Design the seal under the lid of a robot's electronics box, which sits beneath a rain cover outdoors. The deck's opening is 168 × 192 mm with 8 mm corner radii. A flat 3 mm aluminium lid laps it by 20 mm all round and is held by eight M4 screws, 13 mm outside the opening's edge, at the corners and the middles of the sides. An 8 mm round spacer at each screw stops the lid 2 mm above the deck. The lid comes off for repairs and goes back on the same seal; 100 seals are needed a year.

With the gap fixed at 2 mm, the free thickness sets the squeeze. I choose 3 mm closed-cell EPDM sponge: it gives by a third, enough to follow a flat lid between screws about 100 mm apart without bowing it.

The band is 5 mm wide and starts 2 mm outside the opening, so it doesn't hang over the edge. Its outer side is 7 mm out, while the spacers begin at 9, so they stay clear and the screw holes lie outside the sealed line.

It is laser cut in one piece from self-adhesive sheet. A closed ring has no butt joint to leak, and the adhesive keeps it on the deck when the lid is lifted.

The part in FreeCAD (millimetres):

```python
"""Hatch seal. A band inside the lid's screws and their spacers, drawn at its free thickness.
The middle of the deck's opening lies at x = 14, y = 0."""

import FreeCAD as App
import Part
from FreeCAD import Vector

COVER_SEAL = (3, 5)
HATCH_X = 14
HATCH = (168, 192)


def oblong(x0, x1, y0, y1, height, r):
    """A block on z = 0 with rounded upright edges."""
    box = Part.makeBox(x1 - x0, y1 - y0, height, Vector(x0, y0, 0))
    upright = [e for e in box.Edges if abs(e.Vertexes[0].Z - e.Vertexes[-1].Z) > height / 2]
    return box.makeFillet(r, upright)


def hatch_outline(height, more=0):
    """The opening in the deck, that much wider all round."""
    return oblong(HATCH_X - HATCH[0] / 2 - more, HATCH_X + HATCH[0] / 2 + more, -HATCH[1] / 2 - more, HATCH[1] / 2 + more, height, 8)


seal = hatch_outline(COVER_SEAL[0], 2 + COVER_SEAL[1]).cut(hatch_outline(COVER_SEAL[0], 2))

result = seal
Part.show(result)
```
